- Encloses the 230 V, 800 W suction motor of a dust-emptying station, and joins its inlet to the duct above.
- Datum: the motor's axis on the base deck.
- The motor stands on a rubber cradle. It is 90 mm across between 82 and 118 mm up, and its top is at 123.8 mm.
- The inlet is a 34 mm bore on the axis. The floor of the container well lies 131.8 mm up. Foam rings, 4.6 mm thick when free, seal above and below the can's top.
- The deck has three pillars, 6 mm across and 7.5 mm high, at 54 mm radius and 130, 205 and 315 degrees. They are bored for 2.9 mm tapping screws.
- Exhaust leaves toward the rear, at 90 degrees. Mains leads enter at 180 degrees, 21 mm up, where the cradle also has a 7.8 mm wide key.
- Warm air, possible spills from above, live parts inside.
- 100,000 a year.

Live parts and warm air call for a flame-retardant shell without seams, so this is a one-piece moulded cup in ABS V0, open downward.

It is 100 mm across at the foot with 2 mm walls. Draft of 0.6 degrees narrows it upward, and it still clears the motor's widest part by about 1.8 mm. The top lies at 128.8 mm, which leaves 3 mm for the upper foam ring and squeezes it by a third.

The exhaust notch is 37 mm wide at the foot and 60 mm high. Its area of about 2,000 mm² is twice that of the 34 mm inlet. A second notch, 10 mm wide, passes the leads and holds the cradle's key against turning. Both notches start at the rim and lean 3 degrees, so the core forms them without slides.

Three cupped lugs drop over the pillars and locate the can. Their screws go in from above.

The model, in FreeCAD:

```python
"""Motor can. The motor's axis is the z axis, and the base deck lies at z = 26."""

import math
import FreeCAD as App
import Part
from FreeCAD import Vector

WALL = 2
DRAFT = 0.6
SHUT_OFF = 3  # lean of an edge along which the halves of a mould shut on each other
CLEAR_D = 3.2
CUP_D, CUP_BORE, CUP_H = 9.6, 6.5, 7.5  # a lug that drops over its boss and is screwed from above
BASE_Z = 26
DUST_BORE = 34
WELL_Z = 160
WELL_T = 2.2
MOTOR_CAN_D = 100
SEAL_GAP = 3


def polar(r, angle):
    return r * math.cos(math.radians(angle)), r * math.sin(math.radians(angle))


def drafted_disc(d, z0, z1, at=(0, 0), r=0):
    """A round prism from z0 to z1 that narrows by the draft on its way up. r rounds its far end."""
    height = z1 - z0
    taper = height * math.tan(math.radians(DRAFT))
    solid = Part.makeCone(d / 2, d / 2 - taper, height, Vector(at[0], at[1], z0))
    if r:
        solid = solid.makeFillet(r, [e for e in solid.Edges if e.CenterOfMass.z > z1 - 0.01])
    return solid


def notch(x0, x1, y0, y1, z0, z1):
    """A rectangular prism from z0 to z1 whose four sides lean inwards by SHUT_OFF."""
    lean = (z1 - z0) * math.tan(math.radians(SHUT_OFF))
    # a wedge narrows along y, so it is drawn lying down and then stood up
    wedge = Part.makeWedge(x0, z0, -y1, -y1 + lean, x0 + lean,
                           x1, z1, -y0, -y0 - lean, x1 - lean)
    return wedge.rotated(Vector(0, 0, 0), Vector(1, 0, 0), 90)


def can_notches():
    """The exhaust, and the way of the motor's leads."""
    return [notch(-25.5, 11.5, 30, 55, BASE_Z, BASE_Z + 60), notch(-55, -30, -5, 5, BASE_Z, BASE_Z + 26)]


screws = [polar(MOTOR_CAN_D / 2 + 4, a) for a in (130, 205, 315)]
top = WELL_Z - WELL_T - SEAL_GAP

can = drafted_disc(MOTOR_CAN_D, BASE_Z, top, r=1.5 * WALL)
can = can.multiFuse([drafted_disc(CUP_D, BASE_Z, BASE_Z + CUP_H + WALL, p) for p in screws]).removeSplitter()
for x, y in screws:
    can = can.cut(drafted_disc(CUP_BORE, BASE_Z, BASE_Z + CUP_H, (x, y)))
    can = can.cut(Part.makeCylinder(CLEAR_D / 2, WALL, Vector(x, y, BASE_Z + CUP_H)))
can = can.cut(drafted_disc(MOTOR_CAN_D - 2 * WALL, BASE_Z, top - WALL, r=WALL / 2))
for opening in can_notches():
    can = can.cut(opening)
can = can.cut(Part.makeCylinder(DUST_BORE / 2, WALL, Vector(0, 0, top - WALL)))

result = can.removeSplitter()
Part.show(result)
```
